A turning head lifts circuit boards of up to 1.5 kg, from 50 mm wide to 330 mm square, with four 20 mm suction cups. We need the piece that holds the cups and lets a fitter reset them for each board with a spanner; 20 a year. Each cup has an M10 stem with a 14 mm hexagon below and a 14 mm nut above. The datum is the turning axis. The piece hangs under a post 12 mm wide in x and 50 mm long in y, by two M5 screws at y ±18 mm. A cylinder above can press the cups down with 245 N in all. The head makes a half turn in about a second.

Four slotted arms let each cup move by itself and be clamped anywhere. The inner ends of the slots come from the smallest board and the post. At y = 13 mm a cup reaches 23 mm from the middle, inside a 50 mm board; at x = 15 mm the nut's corner just clears the post. From there each 10.5 mm slot runs 100 mm outward at 25 degrees, which spreads the cups to 211 by 111 mm between centres.

The arms are 26 mm wide, leaving 7.75 mm of metal each side of the slot. If the cylinder presses the stems solid, a cup takes 61 N about 100 mm out. On 6 mm plate that gives 6,100 / (15.5 x 6² / 6) = 66 MPa, well below the yield of 6061-T6.

It is milled from ground plate in one outline, about 241 by 140 mm, with a 50 mm radius at the waist to leave metal round the M5 holes.

CAD program (build123d, mm):

```python
"""Cup frame. Four slotted arms, so that the cups can be set to suit the board."""

from typing import NamedTuple
from build123d import *

X = Vector(1, 0, 0)
Y = Vector(0, 1, 0)
Z = Vector(0, 0, 1)
CUT = Mode.SUBTRACT


class Screws(NamedTuple):
    """A pattern of like screws: where their heads bear, and the way their shanks point."""
    kind: str
    d: int
    length: int
    seats: list
    way: Vector


def both(size, about=0):
    return about - size, about + size


CLEARANCE = {3: 3.4, 4: 4.5, 5: 5.5, 6: 6.6, 8: 9}
COUNTERBORE = {4: 8, 5: 10, 6: 11, 8: 15}
SUNK_HEAD = 2.24  # ISO 10642 head, in diameters
CUP_FRAME_Z = (32, 38)
ARM_ROOT = (15, 13)
ARM_ANGLE = 25
ARM_W = 26
ARM_SLOT = (100, 10.5)
QUARTERS = ((1, 1), (-1, 1), (-1, -1), (1, -1))
ARM_WAY = X.rotate(Axis.Z, ARM_ANGLE)
ARMS = [(Vector(x * ARM_ROOT[0], y * ARM_ROOT[1]), Vector(x * ARM_WAY.X, y * ARM_WAY.Y)) for x, y in QUARTERS]  # root and way
TABLE_HOLES = [way * 18 for way in (X, Y, -X, -Y)]
FRAME_SCREWS = Screws("Cap", 5, 60, [p + Z * CUP_FRAME_Z[0] for p in TABLE_HOLES[1::2]], Z)


def facing(at, way, side=None):
    """The place whose z axis points along way."""
    return Plane(Vector(at), x_dir=side, z_dir=way).location


def rounds(d, starts, way, length, mode=Mode.ADD, end_d=None):
    """Cylinders, or cones down to end_d, from each start along way."""
    base = (Align.CENTER, Align.CENTER, Align.MIN)
    with Locations(*(facing(s, way) for s in (starts if isinstance(starts, list) else [starts]))):
        if end_d is None:
            Cylinder(d / 2, length, align=base, mode=mode)
        else:
            Cone(d / 2, end_d / 2, length, align=base, mode=mode)


def drill(d, starts, way, depth):
    rounds(d, starts, way, depth, CUT)


def clear(*patterns, sunk=False):
    """Clearance holes; countersunk for flat heads, counterbored if sunk."""
    for s in patterns:
        drill(CLEARANCE[s.d], s.seats, s.way, s.length)
        if s.kind == "Flat":
            rounds(SUNK_HEAD * s.d, s.seats, s.way, (SUNK_HEAD - 1) * s.d / 2, CUT, s.d)
        elif sunk:
            drill(COUNTERBORE[s.d], s.seats, -s.way, 4 * s.d)


def outline(corners):
    """A polygon; a corner's third number is its radius."""
    area = sum(a[0] * b[1] - a[1] * b[0] for a, b in zip(corners, [*corners[1:], corners[0]]))
    with BuildSketch(mode=Mode.PRIVATE) as sketch:
        Polygon(*(c[:2] for c in corners[::1 if area > 0 else -1]), align=None)
        for c in corners:
            if len(c) > 2:
                fillet(sketch.vertices().sort_by_distance((c[0], c[1], 0))[0], c[2])
    return sketch.sketch


long, wide = ARM_SLOT
root, way = ARMS[0]
inner, outer = (root + way * (long + ARM_W / 2) + Z.cross(way) * side for side in both(ARM_W / 2))
fork, waist = inner.X - inner.Y * way.X / way.Y, outer.Y - outer.X * way.Y / way.X
half = [(outer.X, -outer.Y, 8), (inner.X, -inner.Y, 8), (fork, 0, 10), (inner.X, inner.Y, 8), (outer.X, outer.Y, 8), (0, waist, 50)]
with BuildPart() as part:
    with BuildSketch(Plane.XY.offset(CUP_FRAME_Z[0])):
        add(outline(half + [(-x, -y, r) for x, y, r in half]))
        with Locations(*(facing(root + way * (long / 2), Z, way) for root, way in ARMS)):
            SlotCenterToCenter(long, wide, mode=CUT)
    extrude(amount=CUP_FRAME_Z[1] - CUP_FRAME_Z[0])
    clear(FRAME_SCREWS)

result = part.part
```
